This is the pressure shell of a DN100 PN16 sprinkler butterfly valve, clamped in a 52 mm gap between pipe flanges by eight M16 bolts on a 180 mm circle, 22.5° off the vertical. Measured from the bore centre, it holds a rubber liner that straddles a band of 110 mm bore, 38 mm wide, with liner flanges 128 mm across. Stem bushes of 18 mm outside diameter sit 56 to 76 mm above and below, and one of 20 mm sits 145 to 165 mm above. Over that, a 22 mm seal land ends at 181 mm under a 34 mm washer and a 35 mm bore circlip. An M20 × 1.5 plug closes the bottom. The gearbox sits on an ISO 5211 F07 face at 192 mm. The closed disc loads each stem with 6.4 kN; the shell sees 16 bar, 24 on test, and rain. We make 3,000 a year, each with a 25 × 42 mm rating plate.

The shell must be tough and carry bores, neck and bolt guides in one piece, so it is sand cast in ductile iron, machined and powder coated. The parting runs through the mid-plane of the ring, so the round neck and boss draw freely, and pad and loops have 1.5° draft or more.

The ring is 141 mm across, which leaves 11.5 mm to the bolt shanks. Outside the liner's flanges the wall is 5.8 mm: at 16 bar the hoop stress is about 1.6 × 64 / 5.8 = 18 MPa. Four loops with an 8 mm bar pass round the upper and lower bolts with about 5 mm of room, and hold the valve near centre while it is clamped.

The neck is 40 mm thick and widens under the 90 mm top flange. Its bore steps down from the top, so the 20 mm bush, stem, washer and circlip all enter that way. Lead-ins at 30° protect the O-rings. A flat pad on the front takes the rating plate.

CAD program (FreeCAD, mm):

```python
"""Body."""

import math
import FreeCAD as App
import Part
from FreeCAD import Vector

DRAFT = 1.5  # on cast walls
BLEND = 3  # fillets of castings
POINT = 140  # drill point; holes are lists of (diameter, depth) steps
LEAD_IN = 0.6  # at 30 degrees, where an O-ring or a bush enters a bore
AXIS_Z, TOP = 111, 192  # from the bore axis to the bottom and to the top flange
RING_R, RING_EDGE, FACE = 70.5, 2, 52  # face to face ISO 5752 series 20, between EN 1092 PN16 flanges
BAND_R, BAND_W, RECESS_R = 55, 38, 64  # the band that the seat straddles
NECK_R, BOSS_R, COLLAR_R = 20, 18, 25
FLANGE_R, FLANGE_T, BOLT_PCD, BOLT_HOLE = 45, 11, 70, 9  # ISO 5211 F07
UNDER, FLANGE_EDGE = TOP - FLANGE_T, 1.5
PAD_W, PAD_Y, PAD_TOP, PAD_RAMP = 27, 20.5, 163, 6
LOOP, LOOP_R, LOOP_BAR, LOOP_T = [(0, 114.5), (63, 99), (41, 40)], 20, 8, 10  # round the M16 flange bolts
PILOT_D, PILOT_H = 55, 3  # ISO 5211 F07 centring recess
CLIP_BORE = 35
CLIP_GROOVE = 37
CLIP_T = 1.5
CLIP_TOP, RETAINER_SEAT, LAND_D, LAND_END, BUSH_END = 6, 11, 22, 26.5, 47  # depths under the flange; the seal land lies above the top bush
NECK_HOLE = [(PILOT_D, PILOT_H), (CLIP_BORE, CLIP_TOP), (CLIP_GROOVE, CLIP_TOP + CLIP_T + 0.1), (CLIP_BORE, RETAINER_SEAT), (LAND_D, LAND_END), (20, BUSH_END), (18, 142)]
BOSS_HOLE = [(26, 5.5), (20, 23), (18.5, 27), (18, 61)]  # plug M20 x 1.5 and bush
PLATE_Z = 139.5
PLATE_PINS, DRIVE_PIN_HOLE = [(-9.5, -4), (9.5, -4)], [(2, 6)]
STEM_D = 16
HEAD_D = 18
BOLTS = [(BOLT_PCD / 2 * math.cos(math.radians(a)), BOLT_PCD / 2 * math.sin(math.radians(a))) for a in (45, 135, 225, 315)]
ORIGIN, X, Y, Z = Vector(0, 0, 0), Vector(1, 0, 0), Vector(0, 1, 0), Vector(0, 0, 1)
FRONT = Part.makeBox(4 * TOP, TOP, 4 * TOP, Vector(-2 * TOP, -TOP, -2 * TOP))  # the space in front of the parting


def slope(height, angle=DRAFT):
    return height * math.tan(math.radians(angle))


def outline(*corners):
    """A closed polygon."""
    return Part.makePolygon([*corners, corners[0]])


def edges_at(shape, y):
    """The edges that lie in the plane at y."""
    return [e for e in shape.Edges if abs(e.CenterOfMass.y - y) < 0.01]


def turned(*corners):
    """A solid about z, from (r, z)."""
    return Part.Face(outline(*(Vector(r, 0, z) for r, z in corners))).revolve(ORIGIN, Z, 360)


def hole(steps, point=POINT):
    """A stepped hole down from z = 0 that ends in the drill's point."""
    tops, (d, end) = [0] + [depth for _, depth in steps], steps[-1]
    wall = [p for (size, depth), top in zip(steps, tops) for p in ((size / 2, -top), (size / 2, -depth))]
    return turned((0, 0), *wall, (0, -end - slope(d / 2, 90 - point / 2)))


def lead_in(d, wider=LEAD_IN):
    """The mouth of a bore that runs down from z = 0."""
    return turned((0, 0), (d / 2 + wider, 0), (d / 2, -slope(wider, 60)), (0, -slope(wider, 60)))


def blended(base, *others):
    """Joins half castings one by one, with a fillet round each foot."""
    for other in others:
        old = Part.makeCompound([e for e in base.Edges + other.Edges if not e.Degenerated])

        def at_foot(edge):
            if edge.Degenerated:
                return False
            p = edge.valueAt(edge.getParameterByLength(edge.Length / 2))
            return p.y < -0.01 and old.distToShape(Part.Vertex(p))[0] > 0.01

        base = base.fuse(other).removeSplitter()
        base = base.makeFillet(BLEND, [e for e in base.Edges if at_foot(e)])
    return base


def loop_bar():
    """The front half of one loop, from the neck to the ring."""
    start, corner, end = (Vector(x, 0, z) for x, z in LOOP)
    a, b = (start - corner).normalize(), (end - corner).normalize()
    inward, half = (a + b).normalize(), a.getAngle(b) / 2
    centre = corner + inward * (LOOP_R / math.sin(half))
    t1, t2 = corner + a * (LOOP_R / math.tan(half)), corner + b * (LOOP_R / math.tan(half))
    # across the bar, at its two legs
    w1, w2 = (centre - t1) * (LOOP_BAR / LOOP_R), (centre - t2) * (LOOP_BAR / LOOP_R)
    narrower = w1 * (slope(LOOP_T / 2, 2 * DRAFT) / LOOP_BAR)
    forward = Vector(0, -LOOP_T / 2, 0)
    section = Part.Face(outline(t1, t1 + w1, t1 + w1 - narrower + forward, t1 + narrower + forward))
    axis, angle = w1.cross(w2), math.degrees(w1.getAngle(w2))
    bend = section.revolve(centre, axis, angle)
    leg1 = section.extrude(start - t1)
    leg2 = section.rotated(centre, axis, angle).extrude(end - t2)
    bar = bend.multiFuse([leg1, leg2]).removeSplitter()
    bar = bar.makeFillet(2, [e for e in edges_at(bar, -LOOP_T / 2) if e.Length > LOOP_BAR + 1])
    bar = bar.cut(Part.makeCylinder(RECESS_R + 1, FACE, Vector(0, -FACE / 2, 0), Y))
    return bar.common(Part.makeBox(TOP, 4 * TOP, 4 * TOP, Vector(BOSS_R - 4, -2 * TOP, -2 * TOP)))


def body_half(pad):
    """The casting in front of its parting, with or without the pad for the rating plate."""
    ring = Part.Face(outline(
        Vector(BAND_R, 0, 0),
        Vector(BAND_R, -FACE / 2, 0),
        Vector(RING_R - slope(FACE / 2), -FACE / 2, 0),
        Vector(RING_R, 0, 0),
    )).revolve(ORIGIN, Y, 360)
    ring = ring.makeFillet(RING_EDGE, [max(edges_at(ring, -FACE / 2), key=lambda e: e.Length)])
    neck = turned((0, RECESS_R - 4), (NECK_R, RECESS_R - 4), (NECK_R, UNDER - 9), (COLLAR_R, UNDER - 4), (COLLAR_R, UNDER),
                  (FLANGE_R - FLANGE_EDGE, UNDER), (FLANGE_R, UNDER + FLANGE_EDGE), (FLANGE_R, TOP), (0, TOP))
    root = Vector(0, 0, UNDER - 9)
    neck = neck.makeFillet(4, [min(neck.Edges, key=lambda e: (e.CenterOfMass - root).Length)])
    if pad:
        sections = []
        for y, inset in ((0, 0), (-PAD_Y, slope(PAD_Y))):
            x, low, high = PAD_W / 2 - inset, RECESS_R + inset, PAD_TOP + PAD_RAMP - inset
            sections.append(outline(Vector(-x, y, low), Vector(x, y, low), Vector(x, y, high), Vector(-x, y, high)))
        flat = Part.makeLoft(sections, True)
        top_edge = max(edges_at(flat, -PAD_Y), key=lambda e: e.CenterOfMass.z)
        flat = flat.makeChamfer(PAD_RAMP, [top_edge])  # it runs out into the neck
        neck = neck.fuse(flat)
    neck = neck.common(FRONT)
    boss = Part.makeCylinder(BOSS_R, AXIS_Z + 9 + 4 - RECESS_R, Vector(0, 0, -AXIS_Z - 9)).common(FRONT)
    loop = loop_bar()
    loops = [side.rotated(ORIGIN, Y, angle) for side in (loop, loop.mirror(ORIGIN, X)) for angle in (0, 180)]
    return blended(ring, neck, boss, *loops)


def body_casting():
    """The boss is still long."""
    return body_half(pad=True).fuse(body_half(pad=False).mirror(ORIGIN, Y))


body = body_casting().cut(Part.makeCylinder(RING_R, 20, Vector(0, 0, -AXIS_Z - 20)))
for s in (-1, 1):  # recesses for the seat's flanges
    body = body.cut(Part.makeCylinder(RECESS_R, FACE - BAND_W, Vector(0, s * FACE / 2 - (FACE - BAND_W) / 2, 0), Y))
body = body.cut(hole(NECK_HOLE).translated(Vector(0, 0, TOP)))
for x, y in BOLTS:
    body = body.cut(Part.makeCylinder(BOLT_HOLE / 2, FLANGE_T, Vector(x, y, UNDER)))
for tool in (hole(BOSS_HOLE), lead_in(STEM_D + 2, 0.2).translated(Vector(0, 0, -BOSS_HOLE[2][1]))):
    body = body.cut(tool.rotated(ORIGIN, X, 180).translated(Vector(0, 0, -AXIS_Z)))
for d, depth in ((LAND_D, RETAINER_SEAT), (HEAD_D + 2, LAND_END)):
    body = body.cut(lead_in(d).translated(Vector(0, 0, TOP - depth)))
for x, z in PLATE_PINS:
    body = body.cut(hole(DRIVE_PIN_HOLE).rotated(ORIGIN, X, 90).translated(Vector(x, -PAD_Y, PLATE_Z + z)))

result = body
Part.show(result)
```
